A zoom camera on a drone tilts inside a light box of flat plates. The box needs its rear wall.

- Datum: the middle of the wall, x across, z up.
- The two side plates' inner faces are at x ±33. Each is 2 mm thick and has an upright slot, 14.2 x 2.2 mm, centred at z 0.
- The top and floor plates' inner faces are at z ±30.5.
- The camera gives off 4 W, and its rear face is 13 mm in front of the wall. The warm air must get out.
- One side plate is taken off to change the camera; the wall must stay in place on the other.
- The wall carries only its own weight, at up to 12 g in a hard landing, and helps to keep the box square.
- Mass counts, since a small motor swings the box. 40 a year.

With so little load, the wall can be as thin as its slots allow: 2 mm phenolic laminate, routed from sheet.

The body is 66 x 61 mm and fills the space between the four plates, so its edges keep the box square. One tab, 14 mm high and 2 mm long, stands out on each side and ends flush with the outside of the side plate. One tab is glued into the side that stays; the other only slips into the side that comes off. The cutter would leave a radius where tab and edge meet, and the wall would then not sit flat against the side plate. A 1.6 mm hole in each inside corner removes it.

Six holes of 6 mm, in two rows of three, let the camera's heat out. Together they open 170 mm². They lie well inside the edges, so the wall keeps its stiffness as a frame.

The model, in CadQuery:

```python
"""Housing back, drawn lying flat: x runs across, y is the brief's z, and the thickness rises from the middle of the rear face, at z 0, toward the camera."""

import cadquery as cq

PLATE_T = 2
TAB = 14
RELIEF = 1.6  # drilled in the inside corners of tabs and slots, which the router leaves round
HOUSING_W = 66
HOUSING_H = 61

width = HOUSING_W
thickness = PLATE_T
holes = [(x, y) for x in (-16, 0, 16) for y in (-10, 10)]

plate = (
    cq.Workplane("XY")
    .rect(width, HOUSING_H)
    .extrude(thickness)
    .union(cq.Workplane("XY").rect(width + 2 * PLATE_T, TAB).extrude(thickness))
)

# The square inside corners, where the tabs meet the sides.
plate = (
    plate.faces(">Z")
    .workplane(origin=(0, 0, thickness))
    .rarray(width, TAB, 2, 2)
    .circle(RELIEF / 2)
    .cutThruAll()
)

plate = (
    plate.faces(">Z")
    .workplane(origin=(0, 0, thickness))
    .pushPoints(holes)
    .hole(6)
)

result = plate
```
